On our microscope the user sets how stiffly the coarse focus turns. This part does it, by squeezing a wave washer against a brake disc. Measure outwards from the arm's side face, along the knob axis.

A fixed bush with an M20 x 1 outside thread runs from 0 to 9 mm. The brake disc, 42 mm across, lies from 9.5 to 11 mm, against a rotating carrier; it is keyed to the bush beyond the thread, with 0.15 mm of play all round, so it doesn't turn and drag this part with it. The washer is 33 x 42 mm, 2.9 mm high when free, and gives 130 N at 1.5 mm.

A cover sheet stands 1 mm proud of the arm, beginning 14 mm from the axis. The coarse knob starts at 10 mm, with a 61 mm outside and a 55 mm bore. Fingers must reach this part with the knob in place. Adjustment should change the washer's force by at least a fifth either way, and never free the brake. We build 4,000 a year, and hands and ethanol touch them.

The washer should be 1.5 mm high in the middle setting, so its seat lies 8 mm from the arm. A 42.8 mm pocket, 2.7 mm deep, holds the washer centred. It clears the disc by 0.4 mm all round, as the bush centres that.

There is room to screw the ring 0.3 mm out and 0.35 mm in. At 130 / 1.4 = 93 N/mm that gives about 158 to 97 N. The arm ends the slackening, so the brake is never free.

The grip is 63 mm across, 1 mm proud of the knob each side, so fingers find it. It stays clear of the cover sheet, while a 26 mm boss passes beside the sheet's edge and reaches nearly to the arm. Outside the pocket a 48 mm rim reaches into the knob's bore.

It is all one round shape, so I turn it from 6061 bar, thread, pocket and seat on one axis, and anodise it against sweat and ethanol.

The model, in CadQuery:

```python
"""Tension ring. Z runs outwards along the knob axis from the arm's middle; the arm's side face is at z = 25."""

import cadquery as cq

ARM_HALF = 25
HUB_IN = 36
BRAKE_D = 42
TENSION_AT = 33
TENSION_TRAVEL = (-0.35, 0.3)
TENSION_D, TENSION_GRIP = 63, (27.4, 33.7)


def turned(*outline):
    """Revolves an outline of (diameter, z) about Z."""
    return (
        cq.Workplane("XZ")
        .polyline([(d / 2, z) for d, z in outline])
        .close()
        .revolve(360, (0, 0, 0), (0, 1, 0))
    )


inner, outer, (low, high) = ARM_HALF - TENSION_TRAVEL[0], HUB_IN - TENSION_TRAVEL[1], TENSION_GRIP

result = turned(
    (20, inner), (26, inner), (26, low - 0.5), (TENSION_D - 1, low - 0.5),
    (TENSION_D, low), (TENSION_D, high), (TENSION_D - 1, high + 0.5), (48, high + 0.5),
    (48, outer), (BRAKE_D + 0.8, outer), (BRAKE_D + 0.8, TENSION_AT), (20, TENSION_AT),
)
```
